A kitchen hood has a hollow housing on each side, and this part closes the front of the left one and the sloping underside behind its front edge. Measured back from the front face and down from the top edge, the outline runs straight down to 736, then slopes to a point 180 back and 870 down. It spans 116.3 mm, from the housing's inner wall to the inside of a flat outer cover. That cover weighs up to 12 kg and is held along this stretch by 4.2 mm tapping screws: four 10 back, at 44, 260, 476 and 692 down, and two 10 inside the slope, 25 and 199 along it from the corner. The housing has 20 mm returns of its own against the cover, folded down from its top and up from its underside behind the slope. Cooks wipe the surface with alkaline cleaner.

Both faces come from one strip of 1.2 mm 304 stainless, so there is no seam at the front corner where hands and cloths pass. It is laser cut and folded 53 degrees there.

The cover needs something to screw to, so the outer edge of each face has a 20 mm return folded inward. The 3.2 mm pilot holes lie along its middle, 10 mm from the face.

The two returns lie in one plane and would run into each other at the corner. With 127 degrees between the faces, 20 mm returns overlap within 20 / tan 63.4° = 10 mm of it. Each therefore stops 14 mm short. At their other ends they stop 22.4 mm below the top edge and 14 mm before the slope's rear end, which clears the housing's own returns by 2.4 and 3 mm. The inner edge is left plain, for a weld to the housing's wall.

The model, in FreeCAD:

```python
"""Left housing nose. x runs from the hood's middle, y back from the front face, z up from the floor."""

import math

import FreeCAD as App
import Part
from FreeCAD import Vector

T = 1.2
R = 1.5  # inside radius on the brake
BEND = R + T
LIP = 20  # return flanges; the cover screws stand in their middle
PILOT = 3.2
HALF, OUT = 609.5, 727  # inner and outer faces of the side housings
SEAT, EDGE, TOP = 1746, 1880, 2616  # heights of the slope's rear end, the front corner and the top edge
WALL_Y = 180  # rear end of the slope
SLANT = math.hypot(WALL_Y, EDGE - SEAT)


def on_slant(run, inward):
    """(y, z) of a point by the slanted underside of a housing."""
    way_y, way_z = WALL_Y / SLANT, (SEAT - EDGE) / SLANT
    return way_y * run - way_z * inward, EDGE + way_z * run + way_y * inward


def row(first, last, count):
    return [first + (last - first) * k / (count - 1) for k in range(count)]


x = T - OUT


def fillet_along_x(body, y, z, radius):
    """Rounds the edge that runs along x through (y, z)."""
    middle = Vector(x + width / 2, y, z)
    edge = min(body.Edges, key=lambda e: e.CenterOfMass.distanceToPoint(middle))
    return body.makeFillet(radius, [edge])


def return_lip(body, foot, head):
    """Folds a stretch of a strip's outer edge inward, with a relief at each end."""
    dy, dz = head[0] - foot[0], head[1] - foot[1]
    length = math.hypot(dy, dz)
    tilt = App.Rotation(Vector(1, 0, 0), math.degrees(math.atan2(-dy, dz)))
    section = App.Placement(Vector(x, *foot), tilt)

    relief = Part.makeBox(BEND + T, 3 * T, length + 2 * T, Vector(-T, -T, -T))
    relief.Placement = section

    outer = BEND - BEND * math.sqrt(0.5)
    inner = BEND - R * math.sqrt(0.5)
    root = Part.makePolygon([Vector(BEND, T), Vector(2 * BEND, T), Vector(2 * BEND, 0), Vector(BEND, 0)])
    flange = Part.makePolygon([Vector(0, BEND), Vector(0, LIP), Vector(T, LIP), Vector(T, BEND)])
    outline = Part.Wire(
        [
            *root.Edges,
            Part.Arc(Vector(BEND, 0), Vector(outer, outer), Vector(0, BEND)).toShape(),
            *flange.Edges,
            Part.Arc(Vector(T, BEND), Vector(inner, inner), Vector(BEND, T)).toShape(),
        ]
    )
    lip = Part.Face(outline).extrude(Vector(0, 0, length))
    lip.Placement = section
    return body.cut(relief).fuse(lip).removeSplitter()


# the front and the slanted underside, folded from one sheet
width = OUT - T - HALF
turn = math.atan2(WALL_Y, EDGE - SEAT)
inner_bend = (T, EDGE + T * math.tan(turn / 2))
profile = [(0, TOP), (0, EDGE), (WALL_Y, SEAT), on_slant(SLANT, T), inner_bend, (T, TOP), (0, TOP)]
nose = Part.Face(Part.makePolygon([Vector(x, y, z) for y, z in profile])).extrude(Vector(width, 0, 0))
nose = fillet_along_x(nose, 0, EDGE, BEND)
nose = fillet_along_x(nose, *inner_bend, R)

nose = return_lip(nose, (0, EDGE + 14), (0, TOP - LIP - 2 * T))
nose = return_lip(nose, on_slant(SLANT - 14, 0), on_slant(14, 0))

m = LIP / 2
screws = [*[(m, z) for z in row(EDGE + 44, TOP - 44, 4)], on_slant(25, m), on_slant(SLANT - 25, m)]
holes = [Part.makeCylinder(PILOT / 2, 7, Vector(-OUT, y, z), Vector(1, 0, 0)) for y, z in screws]

result = nose.cut(holes)
Part.show(result)
```
